A robot's 10 kg battery, 450 × 178 × 80 mm with 4 mm rounded edges, is slid in from the tail and out again for service. We want one part, used four times, that carries and guides it: two under the pack, 42 mm each side of the middle, and two upright beside it. The lower ones lie on a 4 mm steel plate, the side ones against two 1.5 mm steel hoops. Plate and hoops have 3.4 mm holes, 170 mm each side of the pack's middle. The pack runs 10 mm above the plate, and the hoops' inner faces are 11 mm from its sides. That makes 1,200 a year.

The pack's case should slide on something softer than painted steel, and one bar can do both jobs because both gaps call for about 10 mm. PA6 flat bar, 20 × 10 mm, is bought to section and only has to be sawn. Under the pack it fills the 10 mm; at the sides it leaves 1 mm of play.

Both ends are sawn at 45 degrees, so the bar is 440 mm long at its back and 420 mm on the sliding face. The slopes lead the pack on where a square end would catch it.

Two 2.3 mm pilot holes, 170 mm each side of the middle, take 2.9 mm tapping screws from behind. A 13 mm screw through the 4 mm plate goes 9 mm into the bar, so its tip stays below the sliding face. The side bars take 9.5 mm screws, which go 8 mm in through the 1.5 mm hoops; a 13 mm screw there would stand 1.5 mm out of the bar and reach the pack. The holes are drilled in a jig. Nylon needs no finish.

With round holes at both ends, the bars can jam the pack. PA6 grows by about 0.6% as it takes up moisture from the air, which is 2 mm between the screws, and the 3.4 mm holes allow only 0.5 mm. Held at its back, the bar then bows towards the pack and uses up the 1 mm of play. So the designer of the plate and the hoops is asked for slots 3.4 mm wide and 10 mm long, along the bar and centred where the holes are now: in the plate at the tail end only, and in both hoops, which so stay alike. They let a screw move 3.5 mm each way. The screws in the slots are set no more than snug, so that the bar can creep. A side bar, with slots at both ends, may also shift by those 3.5 mm, which does no harm. The bar itself stays the same in all four places.

The model, in CadQuery:

```python
"""Battery runner. Its bevelled ends lead the pack on."""

import cadquery as cq

SIDES = (-1, 1)
STRAP_X = 170
RUNNER = (430, 20, 10)
RUNNER_PILOT = 2.3

half, rise = RUNNER[0] / 2, RUNNER[2] / 2
runner = (
    cq.Workplane("XZ")  # sketch x, z; its depth runs to -y
    .polyline([
        (half + rise, -rise),
        (half - rise, rise),
        (-half + rise, rise),
        (-half - rise, -rise),
    ])
    .close()
    .extrude(RUNNER[1] / 2, both=True)
    .faces(">Z")
    .workplane(origin=(0, 0, 0))
    .pushPoints([(s * STRAP_X, 0) for s in SIDES])
    .hole(RUNNER_PILOT)
)

result = runner
```
